Design the cage of a small check valve in a water pump. Heights are from the valve pocket's floor. The seat has a ledge at 5.5 mm, a 16 mm neck up to 7.1 mm and a 17 mm boss up to 8.5 mm, where a loose disc, 15 mm in diameter and 1.4 mm thick, lies. Guide the disc, stop it after 3 mm of lift, and hold a spring of 9.4 mm diameter above it at 9.3 mm length. Seat, disc, spring and cage should go into the pocket as one unit.

The pocket is 22 mm wide, and 24 mm from 7.5 mm up. A screw plug comes down to 15.5 mm; its 14.5 mm recess bottoms at 21 mm and keeps the cage down, against up to 150 N at first filling. Water at up to 60 °C must flow out past the disc with little loss. 48,000 a year.

Guide, stop, spring seat and snap fit in one piece call for moulding. Acetal slides well against the disc, springs enough to snap on and stands the warm water.

A ring of 21 mm diameter sits on the seat's ledge. Four barbs inside it reach 0.35 mm under the boss, so the valve holds together as a unit. Above, the bore leaves the disc 0.2 to 0.3 mm a side. A shoulder at 12.9 mm stops it after 3 mm, and the spring rests under the 1.8 mm top at 19.2 mm. The top is 13.6 mm wide, so it enters the plug's recess and meets its floor at 21 mm.

Four windows open about 60% of the circumference beside the disc. They begin at the barbs' upper edges and run out through the top, widening slightly. The tool can therefore reach down through them to form the barbs, and needs no slides.

The model, in FreeCAD:

```python
"""Valve cage. Guides and stops the disc, seats the spring, and snaps onto the seat by four barbs."""

import math

import FreeCAD as App
import Part
from FreeCAD import Vector

SEAT_RIM = 5.5
SEAT_H = 8.5
SEAT_BOSS = 17
DISC_D = 15
DISC_T = 1.4
LIFT = 3
CAGE_TOP = 21
CAGE_WALL = 1.8
SPRING_D = 9.4

CAGE_R, STOP_Z = 10.5, SEAT_H + DISC_T + LIFT
CAGE_INSIDE = [(SEAT_BOSS / 2 + 0.2, SEAT_RIM), (SEAT_BOSS / 2 + 0.1, SEAT_H + 0.2), (DISC_D / 2 + 0.3, SEAT_H + 0.2), (DISC_D / 2 + 0.2, STOP_Z),
               (SPRING_D / 2 + 0.5, STOP_Z), (SPRING_D / 2 + 0.3, CAGE_TOP - CAGE_WALL), (0, CAGE_TOP - CAGE_WALL)]
CAGE_OUTSIDE = [(0, CAGE_TOP), (6.8, CAGE_TOP), (7, STOP_Z + 2), (9.7, STOP_Z + 1.5), (CAGE_R, SEAT_RIM)]

ORIGIN, AXIS = Vector(0, 0, 0), Vector(0, 0, 1)


def cage_window():
    def corners(grow, z):
        points = [(4 - grow, -1.7 - grow), (12, -6 - grow), (12, 6 + grow), (4 - grow, 1.7 + grow)]
        return Part.makePolygon([Vector(x, y, z) for x, y in points + points[:1]])

    low, high = SEAT_RIM + 1.5, CAGE_TOP + 1
    return Part.makeLoft([corners(0, low), corners(0.3, high)], True)


def cage_profile():
    radii = {(6.8, CAGE_TOP): 1, (7, STOP_Z + 2): 0.5, (9.7, STOP_Z + 1.5): 1}
    outline = CAGE_INSIDE + CAGE_OUTSIDE
    points = [Vector(u, 0, v) for u, v in outline]
    edges, last = [], points[0]
    for i in range(1, len(points)):
        corner = points[i]
        radius = radii.get(outline[i])
        if radius is None:
            edges.append(Part.makeLine(last, corner))
            last = corner
            continue
        back = (points[i - 1] - corner).normalize()
        ahead = (points[i + 1] - corner).normalize()
        half = back.getAngle(ahead) / 2
        setback = radius / math.tan(half)
        start, end = corner + back * setback, corner + ahead * setback
        middle = corner + (back + ahead).normalize() * (radius / math.sin(half) - radius)
        edges.append(Part.makeLine(last, start))
        edges.append(Part.Arc(start, middle, end).toShape())
        last = end
    edges.append(Part.makeLine(last, points[0]))
    return Part.Face(Part.Wire(edges))


part = cage_profile().revolve(ORIGIN, AXIS, 360)

window = cage_window()
for angle in (0, 90, 180, 270):
    part = part.cut(window.rotated(ORIGIN, AXIS, angle))

r = SEAT_BOSS / 2
barb_points = [(r + 0.5, SEAT_RIM), (r + 0.1, SEAT_RIM), (r - 0.35, SEAT_RIM + 0.9), (r - 0.35, SEAT_RIM + 1.5), (r + 0.5, SEAT_RIM + 1.5)]
barb_wire = Part.makePolygon([Vector(u, 0, v) for u, v in barb_points + barb_points[:1]])
barb = Part.Face(barb_wire).revolve(ORIGIN, AXIS, 24)
part = part.multiFuse([barb.rotated(ORIGIN, AXIS, angle - 12) for angle in (0, 90, 180, 270)])

result = part.removeSplitter()
Part.show(result)
```
